A drone's computer sits in a length of rectangular aluminium tube, 60 x 50 mm outside with a 1.5 mm wall, and the upper end needs closing. Six leads enter there in one bundle, through a rubber grommet that wants a 16 mm hole in a 2 mm panel, in the middle of the end. One of the 50 mm sides has two 3.4 mm holes, 6 mm from the tube's end, at 17 mm to one side of its middle and 11 mm to the other. Air vents in the opposite side begin 16 mm from the end and must stay open. The box rides on a leg, in rotor vibration. We need 30 a year.

I make it a plug that slides into the tube, so nothing stands out beyond the end. Sintered PA12 gives thick and thin walls in one piece.

- **Fit:** 56.5 x 46.5 mm, which is 0.25 mm clear all round in the 57 x 47 mm opening. It is 12 mm deep and ends 4 mm short of the vents.
- **Panel:** hollowed from inside by a 40 x 40 mm pocket, leaving 2 mm with a 16 mm hole for the grommet.
- **Screw side:** the pocket is set off centre, so the wall toward the screws is 13.25 mm thick and the others only 3.25 mm. Two 2.3 mm pilot holes run 10 mm into the thick wall for 2.9 mm tapping screws.
- **One way in:** the holes lie 17 and 11 mm off the middle, so the cap fits only with its panel outward.

CAD program (FreeCAD, mm):

```python
"""Top cap, drawn upside down: its panel's outer face lies on z = 0, level with the tube's upper end, and z runs down into the tube."""

import FreeCAD as App
import Part
from FreeCAD import Vector

PILOT = 2.3  # for 2.9 mm tapping screws in PA12
BOX_GROMMET = (16, 12, 2)
BOX_W = 60
BOX_D = 50
BOX_WALL = 1.5
BOX_CAP_T = 12
BOX_CAP_PLAY = 0.5
BOX_SCREWS_Y = (-17, 11)


def rounded_box(width, depth, height, radius, base):
    """A box with rounded upright edges, base being the centre of its underside."""
    box = Part.makeBox(width, depth, height, base - Vector(width / 2, depth / 2, 0))
    return box.makeFillet(radius, [e for e in box.Edges if e.BoundBox.ZLength > height / 2])


hand = 1

cap = rounded_box(BOX_W - 2 * BOX_WALL - BOX_CAP_PLAY, BOX_D - 2 * BOX_WALL - BOX_CAP_PLAY, BOX_CAP_T, 1, Vector(0, 0, 0))
cap = cap.cut(rounded_box(BOX_W - 20, BOX_D - 10, BOX_CAP_T, 3, Vector(-5, 0, BOX_GROMMET[2])))
for y in BOX_SCREWS_Y:
    cap = cap.cut(Part.makeCylinder(PILOT / 2, 12, Vector(BOX_W / 2, hand * y, BOX_CAP_T / 2), Vector(-1, 0, 0)))
if hand > 0:
    cap = cap.cut(Part.makeCylinder(BOX_GROMMET[0] / 2, BOX_GROMMET[2]))  # leads
else:
    for x in (-9, -3, 3, 9):
        cap = cap.cut(Part.makeBox(2.5, 30, 4, Vector(x - 2.5 / 2, -15, BOX_GROMMET[2] - 2)))  # air inlet, only in the cap for the tube's lower end (hand = -1)

result = cap
Part.show(result)
```
